The head of a robot's forearm has a covered pocket on each side, with a belt in one and plugs in the other. This part seals a cover to the pocket's rim. Sizes are from the wrist's bending axis, x along the arm.

- Outside of the rim: a half circle of R56 at the front, then straight sides 112 apart as far as x = 109, then a taper to 76 wide at x = 177. The corners are R40 and R4.
- The pocket's edge lies 9 mm inside that. On the belt's side the round front is bored out to R48, which also cuts back the three screw bosses there.
- Five M3 screws: at (−51.5, 0), (0, ±51.5) and (171, ±33.5). The rim widens to a boss of R5.5 round each.
- Both faces are milled flat.
- Dust, splashes and grease; IP54.
- Nothing may hang into the pocket or show outside.
- Each arm has two, so 800 a year.

Grease and oil call for NBR. The seal is flat, so it is cut by laser from 1 mm sheet; even 800 a year would not repay a mould, and the outline can be changed at no cost. The screws squeeze it to 0.85 mm, which small M3 screws can manage on so narrow a band.

The outer edge lies 0.8 mm inside the rim and the inner edge 7.3 mm, which leaves a band 6.5 mm wide. Rubber keeps its volume: squeezed to 0.85 mm, the band grows to 6.5 / 0.85 = 7.65 mm, nearly 0.6 mm more at each edge, so it stays on the rim. A band over the whole rim, from 0.2 mm to 9 mm inside it, would grow by nearly 0.8 mm at each edge, and about 0.6 mm of rubber would show outside.

The inner edge has to suit the belt's side, where the pocket's round front is R48. There the band ends at R48.7, and at R48.1 when squeezed. If it lay 9 mm inside the rim, as the pocket's edge does elsewhere, it would hang 1 mm into the pocket even before the squeeze.

The screw holes are 3.4 mm. At the round front only 1.1 mm of rubber would be left between hole and pocket. So each hole gets an ear of R3, which leaves 1.3 mm toward the pocket and ends 0.5 mm short of the R48. Ears of R5 would leave 3.3 mm, but hang 1.5 mm into the pocket on the belt's side.

The outline is the same above and below the centre line, so one part fits both sides of the arm.

The part in CadQuery (millimetres):

```python
"""Wrist cover gasket."""

import cadquery as cq

GASKET = 1
CLEARANCE = {3: 3.4, 4: 4.5, 5: 5.5, 6: 6.6, 8: 9, 10: 11}


def shrunk(corners, by):
    """The corners of a convex outline, moved inward."""
    points = [cq.Vector(*c[:2]) for c in corners]
    middle = sum(points, cq.Vector()) * (1 / len(points))
    normals = [cq.Vector(a.y - b.y, b.x - a.x).normalized() for a, b in zip(points, points[1:] + points[:1])]
    normals = [n if n.dot(middle - p) > 0 else n * -1 for n, p in zip(normals, points)]
    moved = [p + (m + n) * (by / (1 + m.dot(n))) for p, m, n in zip(points, normals[-1:] + normals, normals)]
    return [(p.x, p.y, *[max(r - by, 1.5) for r in c[2:]]) for p, c in zip(moved, corners)]


CHEEK_R, CHEEK_KNEE, CHEEK_END = 56, 109, (177, 38)
BAND = (0.8, 7.3)  # how far its two edges lie inside the rim's outside; squeezed, it spreads by 0.6 at each
EAR_R = 3  # stays clear of the R48 pocket on the belt's side
COVER_SCREW_R = 51.5
WRIST_COVER_SCREWS = [(-COVER_SCREW_R, 0), (0, COVER_SCREW_R), (0, -COVER_SCREW_R), (171, 33.5), (171, -33.5)]


def cheek_corners(inset=0):
    r, (x, z) = CHEEK_R, CHEEK_END
    return shrunk([(-r, r, r - 0.01), (-r, -r, r - 0.01), (CHEEK_KNEE, -r, 40), (x, -z, 4), (x, z, 4), (CHEEK_KNEE, r, 40)], inset)


def cheek(thickness, inset=0):
    """The head seen from the side: round about the wrist's bending axis, and narrowing along the arm."""
    r, (_, _, knee, end, *_) = CHEEK_R - inset, cheek_corners(inset)
    body = (
        cq.Workplane("XY")
        .moveTo(0, r)
        .threePointArc((-r, 0), (0, -r))
        .lineTo(knee[0], -r)
        .lineTo(end[0], end[1])
        .lineTo(end[0], -end[1])
        .lineTo(knee[0], r)
        .close()
        .extrude(thickness)
    )
    for x, _, radius in (knee, end):
        body = body.edges("|Z").filter(lambda e: abs(e.Center().x - x) < 0.1).fillet(max(radius, 4))
    return body


def gasket(shape, opening, spots, screw, ear):
    ears = cq.Workplane("XY").pushPoints(spots).circle(ear).extrude(GASKET)
    holes = cq.Workplane("XY").pushPoints(spots).circle(CLEARANCE[screw] / 2).extrude(GASKET)
    return shape.cut(opening).union(ears).cut(holes).intersect(shape)


outer, inner = (cheek(GASKET, inset) for inset in BAND)

result = gasket(outer, inner, WRIST_COVER_SCREWS, 3, EAR_R)
```
